We need the top member of a garden swing, 2,000 a year. It carries two hangers and rests at each end in a steel sleeve.

All positions are from the member's middle. The sleeves are 91.1 mm square inside when coated, with 2 mm corner radii, and reach from 390 to 550 mm on each side. In their front walls, 2 mm thick, are 10 mm holes at 422 and 518 mm, on the member's mid-height, for 8 × 60 mm coach screws with a 24 mm plain shank, on 1.6 mm washers.

The hangers stand upright at 205 mm on each side. Each has a 9.5 mm bolt, nutted on top, and a 7 × 3.4 mm tab that rises 16 mm into the underside, its inner face 25.5 mm behind the bolt's axis.

Each hanger pulls down with up to 1,000 N. The swing stays outdoors all year.

This is a short, lightly loaded member that lives in the rain, so treated pine sawn from planed stock does it. I make it 89 mm square and 1,100 mm long, flush with the sleeves' outer ends. That leaves 2.1 mm in the coated sleeve, room for about 2.4 % of swelling. The 7 mm eased edges clear the sleeve's corners.

The bending moment is 1,000 N × 265 mm, from the hanger to the sleeve's middle. With both hanger holes taken out of the width, that gives 2.9 MPa, against 24 for graded pine.

The hanger bolts get 10 mm through holes. Beside each, a 10 mm hole 18 mm deep takes the tab. The four coach screws go in across the grain, the outer ones 32 mm from the end, four screw diameters. Their holes are 8 mm for the first 21 mm, for the plain shank, then 5.5 mm to 60 mm depth for the thread. All holes are drilled in a jig before the wood is treated.

The model, in CadQuery:

```python
"""Beam."""

from math import radians, tan
import cadquery as cq

BEAM, BEAM_L = 89, 1100  # planed 1 under its nominal size, so that it enters the sleeves when swollen
TIMBER_R = 7
SLEEVE_L = 160
SLEEVE_SCREW_X = 48  # two screws in the front wall, four diameters from the beam's end; the rear wall is plain
COACH_D = 8
COACH_L = 60
COACH_PILOT = 5.5
LEAD_L, DRILL_POINT = 21, 118  # the wood is opened so deep for the plain shank
HANGER_X, HANGER_HOLE = 205, 10
TAB_Y = 25.5
TAB_H = 16
CORNER_X = (BEAM_L - SLEEVE_L) / 2


def coach_bore():
    """A lead hole for the screw's plain shank and a pilot for its thread, along -z."""
    lead, pilot = COACH_D / 2, COACH_PILOT / 2
    step = LEAD_L + (lead - pilot) / tan(radians(DRILL_POINT / 2))
    return (
        cq.Workplane("XZ")
        .polyline([(0, -COACH_L), (pilot, -COACH_L), (pilot, -step), (lead, -LEAD_L), (lead, 0), (0, 0)])
        .close()
        .revolve(360, (0, 0, 0), (0, 1, 0))
    )


bore = coach_bore().val()
screws = [(corner + side * SLEEVE_SCREW_X, 0) for corner in (-CORNER_X, CORNER_X) for side in (-1, 1)]

beam = cq.Workplane("XY").box(BEAM_L, BEAM, BEAM).edges("|X").fillet(TIMBER_R)
hanger_holes = (
    cq.Workplane("XY", origin=(0, 0, -BEAM / 2))
    .rarray(2 * HANGER_X, 1, 2, 1)
    .circle(HANGER_HOLE / 2)
    .extrude(BEAM)
)
tab_holes = (
    cq.Workplane("XY", origin=(0, TAB_Y, -BEAM / 2))
    .rarray(2 * HANGER_X, 1, 2, 1)
    .circle(HANGER_HOLE / 2)
    .extrude(TAB_H + 2)
)
screw_holes = (
    cq.Workplane("XZ", origin=(0, -BEAM / 2, 0))
    .pushPoints(screws)
    .eachpoint(lambda loc: bore.moved(loc), useLocalCoordinates=True)
)

result = beam.cut(hanger_holes).cut(tab_holes).cut(screw_holes)
```
